In an air-bearing spindle, a flange on the shaft turns between two flat bronze faces. The part wanted here holds those faces apart and so sets the air films.
- Flange: 29 mm across, 2.47 mm thick, turning at 300,000 rpm. Total end float is to be 0.03 mm.
- Both bronze faces reach out to 41.6 mm. Three M2 screws at radius 17.5, at 60, 180 and 300°, pass from one to the other and clamp the stack.
- The stack stands in a 44 mm bore. Air at 0.6 MPa arrives behind the part and must flow along this bore, past it, to drillings in the front bronze piece.
- Spent air leaves the flange's rim through 2.7 mm holes in the rear face, centred at radius 15, at 0, 120 and 240°. The supply air must not leak across to them.
- The stack is taken apart for service and must go back to the same float.
- Quantity: 1,500 a year.

Thickness is what matters here: 2.47 mm of flange plus 0.03 mm of float makes 2.5 mm, or 0.015 mm of film on each side. A bruise only 0.01 mm high would change the float by a third. The ring is therefore 420 stainless, turned, drilled, hardened and then ground flat and parallel.

The 30 mm bore clears the flange by 0.5 mm all round and leaves the inner part of each exhaust hole open. Outside, 41.6 mm matches the bronze faces and leaves a 1.2 mm ring in the 44 mm bore, through which air reaches the drillings in front.

The ring is 5.8 mm wide, and beside the exhaust holes 4.4 mm of it still bear on the rear face. Clamped on both sides, it seals without a gasket. Three 2.4 mm holes pass the screws. They leave 1.3 mm of metal towards the bore and 2.1 mm outside.

The model, in build123d:

```python
"""Thrust spacer."""

from math import cos, radians, sin
from build123d import *

CLEARANCE = {2: 2.4, 2.5: 2.9, 3: 3.4, 4: 4.5}
SEAL_ROOT = 41.6
SPACER_T = 2.5
SPACER_BORE = 30
CARTRIDGE_SCREW_R = 17.5


def circle(r, angles):
    return [(r * cos(radians(a)), r * sin(radians(a))) for a in angles]


CARTRIDGE_SCREWS = circle(CARTRIDGE_SCREW_R, range(60, 360, 120))


def band(d0, d1, z, width, mode=Mode.ADD):
    with BuildSketch(Plane.XY.offset(z)) as face:
        Circle(d1 / 2)
        Circle(d0 / 2, mode=Mode.SUBTRACT)
    extrude(face.sketch, width, mode=mode)


with BuildPart() as spacer:
    band(SPACER_BORE, SEAL_ROOT, 0, SPACER_T)
    with Locations(*CARTRIDGE_SCREWS):
        Hole(CLEARANCE[2] / 2)

result = spacer.part
```
